Inside a robot's hull, the starter battery and the hydraulic valve bank need a firm seat on the left, above a water pipe that runs along the floor.

Datum: x to the right from the middle, y forward, z above ground, in mm.
- Floor at z = 258; left hull wall at x = −438. Both are steel and can be welded to.
- Water pipe: 102 mm across, centre at x = −378, z = 325.
- Pumps reach out to x = −135.
- Three M10 threads for a plate under the hull go through the floor at x = −165, y = 870, 1080 and 1290. They must stay clear of weld.
- Seat level for both units: z = 440.
- Battery, 34 kg: M10 bolts at (−375, 1285) and (−235, 1285).
- Valve bank, 26 kg: M10 bolts at (−295, 846) and (−295, 1070).
- Shocks of 5 g off-road; oil and water drip on it.
- The space underneath is hard to reach once the robot is assembled.
- One per robot, 30 robots a year.

Since a nut underneath would be hard to hold, the bolts screw into the shelf itself. That sets the thickness: 10 mm of S355 gives M10 a full thread. Strength is then ample. At 5 g the 60 kg make 2.9 kN, and over a span of about 260 mm and a width of 602 mm the plate sees roughly 10 MPa.

One fold makes the shape. An upright leg stands on the floor at x = −170, clear of the pumps, and the top runs level to the hull wall. Welded along both edges, it needs no further legs, and the water pipe passes under it with more than 50 mm to spare. The three threads in the floor touch the leg's right face, so the weld along its foot leaves out 30 mm at each, 15 mm to either side of the thread's middle. The 512 mm that remain are ample. The bend is 30 mm outside, twice the plate's thickness inside, which S355 folds without cracking.

The leg has a window of 482 × 87 mm with rounded corners. Blank and window are laser cut, the four holes are tapped, and the plate is folded once.

CAD program (build123d, mm):

```python
"""Shelf."""

import math
from build123d import *

SIDES = (-1, 1)
CUT = Mode.SUBTRACT
ON_BASE = (Align.CENTER, Align.CENTER, Align.MIN)
HULL_IN = 438
FLOOR_Z = 258
SHELF_Z, SHELF_X, SHELF_Y, SHELF_T = 440, -170, (828, 1430), 10
BATTERY = (-305, 1285)
BATTERY_BOLTS = 140
VALVE_BANK, VALVE_BOLTS = (-295, 958), 224


def rounded_path(corners, closed):
    """Lines and arcs through corners (x, y) or (x, y, radius)."""
    points, runs = [Vector(c[0], c[1]) for c in corners], []
    for k, (p, corner) in enumerate(zip(points, corners)):
        if len(corner) < 3 or not corner[2] or (not closed and k in (0, len(points) - 1)):
            runs.append((p, None, p))
            continue
        back, on = (points[k - 1] - p).normalized(), (points[(k + 1) % len(points)] - p).normalized()
        half = math.radians(back.get_angle(on)) / 2
        leg, rise = corner[2] / math.tan(half), corner[2] / math.sin(half) - corner[2]
        runs.append((p + back * leg, p + (back + on).normalized() * rise, p + on * leg))
    edges = []
    for k, (start, middle, end) in enumerate(runs):
        if middle is not None:
            edges.append(Edge.make_three_point_arc(start, middle, end))
        following = runs[(k + 1) % len(runs)][0]
        if (closed or k < len(runs) - 1) and (following - end).length > 1e-6:
            edges.append(Edge.make_line(end, following))
    return Wire(edges)


def facing_up(wire):
    face = Face(wire)
    return face if face.normal_at().Z > 0 else -face


def outline(corners):
    return facing_up(rounded_path(corners, True))


def shifted(corners, by):
    """The open line of corners moved to its left; its arcs keep their centres."""
    points = [Vector(c[0], c[1]) for c in corners]
    ways = [(b - a).normalized() for a, b in zip(points, points[1:])]
    moved = []
    for p, corner, before, after in zip(points, corners, [ways[0], *ways], [*ways, ways[-1]]):
        q = p + Vector(-before.Y - after.Y, before.X + after.X) * (by / (1 + before.dot(after)))
        moved.append((q.X, q.Y, corner[2] - by * math.copysign(1, before.cross(after).Z)) if len(corner) > 2 else (q.X, q.Y))
    return moved


def strip(corners, thick, inset=0):
    """The section of bent sheet that lies to the left of the line of corners."""
    return outline(shifted(corners, inset) + shifted(corners, inset + thick)[::-1])


def rod(d, a, b, mode=Mode.ADD):
    """A cylinder from a to b in the open part."""
    with Locations(Plane(a, z_dir=Vector(b) - Vector(a))):
        Cylinder(d / 2, (Vector(b) - Vector(a)).length, align=ON_BASE, mode=mode)


def bore(d, a, b):
    rod(d, a, b, CUT)


def block(x, y, z, r=0, along=Axis.Z, mode=Mode.ADD):
    """A box over the ranges x, y, z in the open part, its edges along one axis rounded."""
    box = Solid.make_box(x[1] - x[0], y[1] - y[0], z[1] - z[0], Plane((x[0], y[0], z[0])))
    add(box.fillet(r, box.edges().filter_by(along)) if r else box, mode=mode)


def shelf_bolts():
    return [(BATTERY[0] + s * BATTERY_BOLTS / 2, BATTERY[1]) for s in SIDES] + [(VALVE_BANK[0], VALVE_BANK[1] + s * VALVE_BOLTS / 2) for s in SIDES]


with BuildPart() as shelf:
    extrude(Plane.XZ.offset(-SHELF_Y[1]) * strip([(SHELF_X, FLOOR_Z), (SHELF_X, SHELF_Z, 3 * SHELF_T), (-HULL_IN, SHELF_Z)], SHELF_T), SHELF_Y[1] - SHELF_Y[0])
    for x, y in shelf_bolts():
        bore(10, (x, y, SHELF_Z), (x, y, SHELF_Z - SHELF_T))
    block((SHELF_X - SHELF_T, SHELF_X), (SHELF_Y[0] + 60, SHELF_Y[1] - 60), (FLOOR_Z + 30, SHELF_Z - 65), 20, Axis.X, CUT)

result = shelf.part
```
